- Job: the body of an air cylinder with 80 mm bore and 40 mm stroke. It hangs under a cover that carries both air ports.
- Heights count from the lower end. The cover sits at 130 mm; its 79.9 mm spigot reaches down to 98 mm and has a 3 mm bevel at its end.
- The cover takes four M10 × 130 bolts from below, on a 77 mm square. Its two 5 mm air holes are at x = ±12, y = −51 mm and seal with 6 × 1.5 O-rings.
- An end plate closes the bottom: body 79.9 mm, necked to 76 mm over its top 4 mm, rim 84.8 × 4.3 mm, top face at 26 mm. A DIN 472 ring for 85 mm holds it, inner face at 8.5 mm.
- Spigot and end plate each seal in the bore with a 74.4 × 3.1 O-ring, at 108 and 17.6 mm.
- Left air hole feeds the chamber at 98 mm, right one at 26 mm.
- The other three sides take 4 mm round magnetic switches.
- Proof pressure 1.5 MPa; a rubber piston seal and a plastic guide ring run in the bore.
- Room: 120 mm wide, 130 mm front to back.
- 1,500 a year.

Air holes, bolt holes and switch grooves all run lengthwise, so I extrude them in one profile of 6063-T6, which also lets the magnet's field through. The body is 98 mm square. A rib 56 mm wide and 11 mm proud holds the two 5 mm passages.

Beside the switch grooves the wall is 8.8 mm: 1.5 × 80 / (2 × 8.8) = 6.8 MPa at proof pressure. The bolts, not the air, set the outline.

The bore is honed to 80.05 mm, and hard anodising closes it into 80 H9. Both ends have 20° lead-ins so the seals enter uncut. Below, an 85 mm counterbore 13 mm deep gives the end plate its shoulder, with the ring groove outside it.

Two 4 mm holes join passages and chambers. They slant at 35° and are drilled from the open ends of the bore, so the outside stays unbroken. The piston seal has to cross one of their mouths on its way in, and the slant would leave a sharp 55° edge there that can cut it. So both mouths are rounded to 0.5 mm before the bore is honed. Taper threads take plugs at the passages' lower ends.

The part in CadQuery (millimetres):

```python
"""Tube."""

from math import cos, radians, sin, tan
import cadquery as cq

BORE = 80
STROKE = 40
EDGE = 0.5
SMALL_EDGE = 0.3
LEAD_L = 2  # lead-in for seals
LEAD_R = LEAD_L * tan(radians(20))
DRILL_POINT = 140
RC_1_8 = (9.728, 0.907, 8.6)  # ISO 7-1 Rc 1/8, drawn without its taper
TUBE_W, TUBE_H, TUBE_BEVEL = 98, 130, 5
BORE_ALLOWANCE = 0.05  # hard anodising closes the bore into 80 H9, for the piston seal and the wear ring
RIB_W, RIB_H, RIB_BEVEL = 56, 11, 3
PROFILE_R = 0.5
SWITCH_D, SWITCH_MOUTH, SWITCH_SUNK, SWITCH_PITCH = 4.3, 3, 3, 44  # C-slots for 4 mm round switches
BOLT_PITCH = 77
BOLT_HOLE_D = 11
BOLT_SEAT_D = 17.5
BOLT_SEAT_H = 17.5
PASSAGE_D, PASSAGE_Y = 5, -51
PASSAGE_SEAT_D, PASSAGE_SEAT_H = 9, 1.15
PLUG_TAP = 9
PLUG_DRILL = 12
CROSS_D, CROSS_SLANT = 4, 35  # drilled from the open ends of the bore, steeply enough for the chuck to pass the far rim
CROSS_R = 0.5  # rounds the mouths in the bore: the piston seal crosses the upper one on its way in
PLATE_SEAT_D, PLATE_SEAT_H = 85, 13
BIG_GROOVE_D, BIG_GROOVE_W, BIG_GROOVE_Z, BIG_RING_T = 88.5, 3.15, 5.5, 3  # DIN 472 for 85
PORT_PITCH = 24
PLATE_H = 17.5
PAD_T = 4
PAD_SEAT_H = 2
PISTON_H = 22
SPACER_H = 6
PLATE_Z = BIG_GROOVE_Z + BIG_RING_T
LOWER_PAD_Z = PLATE_Z + PLATE_H - PAD_SEAT_H
PISTON_Z = LOWER_PAD_Z + PAD_T
SPACER_Z = PISTON_Z + PISTON_H
ROD_Z = SPACER_Z + SPACER_H - PAD_SEAT_H
SPIGOT_Z = ROD_Z + PAD_T + STROKE
TUBE_BORE = BORE + BORE_ALLOWANCE
PASSAGES = [(side * PORT_PITCH / 2, PASSAGE_Y) for side in (-1, 1)]  # left feeds the upper chamber, right the lower one


def cross_holes():
    """Mouth in the bore, direction and length of the two drillings that join the passages to the chambers."""
    holes = []
    for (x, y), z, way in zip(PASSAGES, (SPIGOT_Z, PLATE_Z + PLATE_H), (-1, 1)):
        out, slant = cq.Vector(x, y, 0).normalized(), radians(CROSS_SLANT)
        along = out * cos(slant) + cq.Vector(0, 0, way * sin(slant))
        holes.append((out * (BORE / 2) + cq.Vector(0, 0, z), along, (cq.Vector(x, y, 0).Length - BORE / 2) / cos(slant)))
    return holes


def tube_profile():
    """The extruded section, at full height."""
    rib = (
        cq.Workplane("XY")
        .center(0, -TUBE_W / 2)
        .rect(RIB_W, 2 * RIB_H)
        .extrude(TUBE_H)
        .edges("|Z and <Y")
        .chamfer(RIB_BEVEL)
    )
    slots = (
        cq.Workplane("XY")
        .pushPoints([(TUBE_W / 2 - SWITCH_SUNK, side * SWITCH_PITCH / 2) for side in (-1, 1)])
        .circle(SWITCH_D / 2)
        .extrude(TUBE_H)
        .pushPoints([(TUBE_W / 2, side * SWITCH_PITCH / 2) for side in (-1, 1)])
        .rect(2 * SWITCH_SUNK, SWITCH_MOUTH)
        .extrude(TUBE_H)
    )
    profile = cq.Workplane("XY").rect(TUBE_W, TUBE_W).extrude(TUBE_H).edges("|Z").chamfer(TUBE_BEVEL).union(rib)
    for angle in (0, 90, 180):
        profile = profile.cut(slots.rotate((0, 0, 0), (0, 0, 1), angle))
    return (
        profile.edges("|Z")
        .filter(lambda e: max(abs(e.Center().x), abs(e.Center().y)) > TUBE_W / 2 - SWITCH_SUNK)
        .fillet(PROFILE_R)
    )


# bore, with the plate seat, the ring groove and the lead-ins
bore = (
    cq.Workplane("XZ")
    .polyline([
        (0, 0),
        (PLATE_SEAT_D / 2 + EDGE, 0),
        (PLATE_SEAT_D / 2, EDGE),
        (PLATE_SEAT_D / 2, BIG_GROOVE_Z),
        (BIG_GROOVE_D / 2, BIG_GROOVE_Z),
        (BIG_GROOVE_D / 2, BIG_GROOVE_Z + BIG_GROOVE_W),
        (PLATE_SEAT_D / 2, BIG_GROOVE_Z + BIG_GROOVE_W),
        (PLATE_SEAT_D / 2, PLATE_SEAT_H),
        (TUBE_BORE / 2 + LEAD_R, PLATE_SEAT_H),
        (TUBE_BORE / 2, PLATE_SEAT_H + LEAD_L),
        (TUBE_BORE / 2, TUBE_H - LEAD_L),
        (TUBE_BORE / 2 + LEAD_R, TUBE_H),
        (0, TUBE_H),
    ])
    .close()
    .revolve(360, (0, 0), (0, 1))
)

bolt_holes = cq.Workplane("XY").rarray(BOLT_PITCH, BOLT_PITCH, 2, 2).circle(BOLT_HOLE_D / 2).extrude(TUBE_H)
bolt_seats = cq.Workplane("XY").rarray(BOLT_PITCH, BOLT_PITCH, 2, 2).circle(BOLT_SEAT_D / 2).extrude(BOLT_SEAT_H)

passages = cq.Workplane("XY").pushPoints(PASSAGES).circle(PASSAGE_D / 2).extrude(TUBE_H)
passage_seats = (
    cq.Workplane("XY", origin=(0, 0, TUBE_H))
    .pushPoints(PASSAGES)
    .circle(PASSAGE_SEAT_D / 2)
    .extrude(-PASSAGE_SEAT_H)
)

# tapped plug hole, with a lead-in and a drill's point
plug_hole = (
    cq.Workplane("XZ")
    .polyline([
        (0, 0),
        (RC_1_8[0] / 2 + SMALL_EDGE, 0),
        (RC_1_8[0] / 2, SMALL_EDGE),
        (RC_1_8[0] / 2, PLUG_TAP),
        (RC_1_8[2] / 2, PLUG_TAP),
        (RC_1_8[2] / 2, PLUG_DRILL),
        (0, PLUG_DRILL + RC_1_8[2] / 2 / tan(radians(DRILL_POINT / 2))),
    ])
    .close()
    .revolve(360, (0, 0), (0, 1))
)

tube = tube_profile().cut(bore).cut(bolt_holes).cut(bolt_seats).cut(passages).cut(passage_seats)
for x, y in PASSAGES:
    tube = tube.cut(plug_hole.translate((x, y, 0)))
for mouth, along, length in cross_holes():
    drilling = (
        cq.Workplane(cq.Plane(origin=mouth - along * CROSS_D, normal=along))
        .circle(CROSS_D / 2)
        .extrude(length + CROSS_D)
    )
    tube = tube.cut(drilling)

bore_wall = tube.faces().sort(lambda f: f.Area())[-1]
result = bore_wall.edges("%BSPLINE").fillet(CROSS_R)
```
